At the end of a miniature guide rail, something must keep the ball carriage on and also take the slide's end-of-travel force without touching the carriage's plastic caps. The rail is 9 mm wide and 5.5 mm high. Taking the middle of its base as datum, its end has two M2 threads, 3 mm up and 2 mm to each side. The seat under the rail runs on past the end, with a shoulder 1 mm high starting 4.5 mm to one side. The carriage fills the space up to 10 mm. Above that lies a slot 9 mm wide with its floor at 12 mm, and the slot's end wall delivers 15 N. Dry indoor air; 600 pieces a year.

A flat plate does both jobs, so I cut it by laser from 1 mm hard 301 strip and tumble the edges. No bend or machining is needed.

The plate is 11 mm wide where it covers the rail's end, 1 mm more than the rail on each side, so the carriage cannot slip off. From there it tapers to a tongue 3 mm wide that reaches 11.5 mm up. That puts 1.5 mm of it above the carriage's level and leaves 0.5 mm to the slot's floor.

The heel narrows to 6 mm to miss the shoulder and stands 0.5 mm above the seat. Two screws side by side keep the plate from turning.

The weakest section runs through the 2.2 mm holes, where 6.6 mm of metal remains. With 15 N at the tip it sees 15 × 8.5 / 1.1 mm³ = 116 MPa, low for hard spring strip.

The part in OpenSCAD (millimetres):

```openscad
// Stop plate. Origin in the middle of the rail's base.

$fn = 96;

CLEARANCE = 2.2;  // ISO 273: fine for M2
STOP_T = 1;
STOP_SCREW_H = 3;
STOP_SCREW_PITCH = 4;
STOP_HOLES = [for (k = [-1, 1]) k * STOP_SCREW_PITCH / 2];
// the heel stands clear of the rail's seat
STOP_W = 11;
STOP_HEEL_W = 6;
STOP_LIFT = 0.5;
STOP_R = 0.5;
// the tongue reaches past the carriage into a stop slot
TONGUE_W = 3;
TONGUE_ROOT = 8.5;
TONGUE_TIP = 11.5;

eps = 0.01;

// Corners from the heel round the tongue and back; both tapers are 45 degrees.
module stop_plate_outline() {
    half = [
        [STOP_HEEL_W / 2, STOP_LIFT],
        [STOP_W / 2, STOP_LIFT + (STOP_W - STOP_HEEL_W) / 2],
        [STOP_W / 2, TONGUE_ROOT - (STOP_W - TONGUE_W) / 2],
        [TONGUE_W / 2, TONGUE_ROOT],
        [TONGUE_W / 2, TONGUE_TIP]
    ];
    polygon(concat(half, [for (i = [len(half) - 1 : -1 : 0]) [-half[i][0], half[i][1]]]));
}

module stop_plate() {
    difference() {
        linear_extrude(STOP_T)
            // outer corners, then the inner ones at the tongue's root
            offset(r = STOP_R) offset(delta = -STOP_R)
                offset(r = -STOP_R) offset(delta = STOP_R)
                    stop_plate_outline();
        for (x = STOP_HOLES)
            translate([x, STOP_SCREW_H, -eps])
                cylinder(d = CLEARANCE, h = STOP_T + 2 * eps);
    }
}

stop_plate();
```
